- Clamps a toothed belt's two ends and ties them to a robot arm's slide. There are a left and a right arm.
- Datum: the end of a bar from the slide, 15 mm wide and 40 mm high, with M5 threads 12 mm above and below its middle.
- The belt runs vertically, its middle 72 mm to the side. It lies on a ribbed jaw, 38 x 70 mm, with six M4 threads: rows 25 mm apart, columns 29 mm apart.
- The jaw's face is 1.5 mm behind the bar's end. Ribs and belt stand 2.8 mm proud of it; the belt is 20 mm wide.
- A sheet cover rests on the plate's outside, 10.7 mm from the jaw's face, held by an M5 screw at mid-height, 2 mm from the bar's middle toward the belt.
- Beyond the cover's edge, from 48 mm beside the bar's middle and on over the belt, the arm's sheet guard slides up and down, 12.2 mm from the jaw's face. Nothing may touch it.
- Belt pull: up to 470 N, up or down.
- 600 a year.

The belt pulls 72 mm beside the bar, which turns the plate with 470 x 0.072 = 34 N m. Two M5 screws at 6 kN, 12 mm from the middle, resist only about 22 N m by friction. So the bar's end sits in a groove, 15.05 mm wide and 1.5 mm deep, whose flanks take the rest.

A channel, 21 mm wide and 2.8 mm deep, presses the belt onto the jaw's ribs while the plate closes on the jaw itself, so the belt cannot be crushed. Six M4 screws surround it.

The plate fills the 10.7 mm up to the cover, and all heads are sunk. It is 70 mm high at the belt and 40 mm at the bar, where bending gives at most about 26 MPa through the groove and the screw holes. Upper and lower halves are alike, so one piece fits both arms. It is milled from 6061 bar, the channels first, then the counterbores.

CAD program (OpenSCAD, mm):

```openscad
// Bridge plate. x points from the jaw to the cover, y from the bar to the belt, z up; the middle of the bar's end lies at x = 61.33, y = -55, z = 0.

$fn = 96;
eps = 0.01;

CLEAR = [[3, 3.4], [4, 4.5], [5, 5.5], [6, 6.6], [8, 9], [10, 11], [12, 13.5], [16, 17.5]];
SINK = [[3, 6.5], [4, 8], [5, 10], [6, 11], [8, 15]];
THIN = 1.5;

function pair(half, middle = 0) = [middle - half, middle + half];

BELT_PITCH = 5;
BELT_BACK = 1.5;
PITCH_LINE = 0.6;
DOUBLING_BELT = 20;
RETURN_TEETH = 16;
GROOVE_H = 1.3;

function pitch_radius(teeth) = teeth * BELT_PITCH / (2 * PI);
function tip_radius(teeth) = round((pitch_radius(teeth) - PITCH_LINE) * 100) / 100;

COVER_X = 72;
COVER_POST_Y = -53;
BRIDGE_Y = -55;
BRIDGE_T = 15;
BRIDGE_H = 40;
BRIDGE_SCREW = 12;
BRIDGE_KEY = 1.5;
RETURN_X = 49;
RETURN_Y = 17;
RUN_LAND = tip_radius(RETURN_TEETH);
JAW_W = 38;
FIXED_JAW_H = 70;
FIXED_JAW_SCREWS = [for (z = [-25, 0, 25], y = pair(14.5)) [y, z]];
CHANNEL = GROOVE_H + BELT_BACK;  // depth of the channel that lies over a clamped belt
BRIDGE_X = RETURN_X + RUN_LAND - GROOVE_H;

face = COVER_X - THIN;
near = RETURN_Y - JAW_W / 2 - 2;
far = RETURN_Y + JAW_W / 2 + 2;
corner_r = 7;

// Extrudes an outline that is drawn in y and z.
module along_x(x0, x1) {
    translate([x0, 0, 0])
        rotate([90, 0, 90])
            linear_extrude(x1 - x0)
                children();
}

module cuboid(x0, x1, y0, y1, z0, z1) {
    translate([x0, y0, z0])
        cube([x1 - x0, y1 - y0, z1 - z0]);
}

// A round hole into the face at y and z.
module drill(y, z, d, depth) {
    translate([face - depth - eps, y, z])
        rotate([0, 90, 0])
            cylinder(d = d, h = depth + 2 * eps);
}

// For a cap screw whose head lies 0.5 below the face.
module counterbore(y, z, d, depth) {
    drill(y, z, lookup(d, CLEAR), depth);
    translate([face - d - 0.5, y, z])
        rotate([0, 90, 0])
            cylinder(d = lookup(d, SINK), h = d + 0.5 + eps);
}

module belt_channel(x0, x1) {
    cuboid(x0, x1,
           RETURN_Y - DOUBLING_BELT / 2 - 0.5, RETURN_Y + DOUBLING_BELT / 2 + 0.5,
           -FIXED_JAW_H, FIXED_JAW_H);
}

module outline() {
    end = BRIDGE_Y - BRIDGE_T / 2 - 6;
    offset(r = -corner_r)
        offset(delta = corner_r)
            union() {
                translate([end, -BRIDGE_H / 2])
                    square([far - end, BRIDGE_H]);
                translate([near, -FIXED_JAW_H / 2])
                    square([far - near, FIXED_JAW_H]);
            }
}

module plate() {
    key = pair(BRIDGE_T / 2 + 0.025, BRIDGE_Y);

    difference() {
        along_x(BRIDGE_X, face) outline();

        cuboid(BRIDGE_X - eps, BRIDGE_X + BRIDGE_KEY, key[0], key[1], -BRIDGE_H, BRIDGE_H);
        belt_channel(BRIDGE_X - eps, BRIDGE_X + CHANNEL);

        for (z = pair(BRIDGE_SCREW))
            counterbore(BRIDGE_Y, z, 5, face - BRIDGE_X);
        for (p = FIXED_JAW_SCREWS)
            counterbore(RETURN_Y + p[0], p[1], 4, face - BRIDGE_X);
        drill(COVER_POST_Y, 0, 5, face - BRIDGE_X);
    }
}

plate();
```
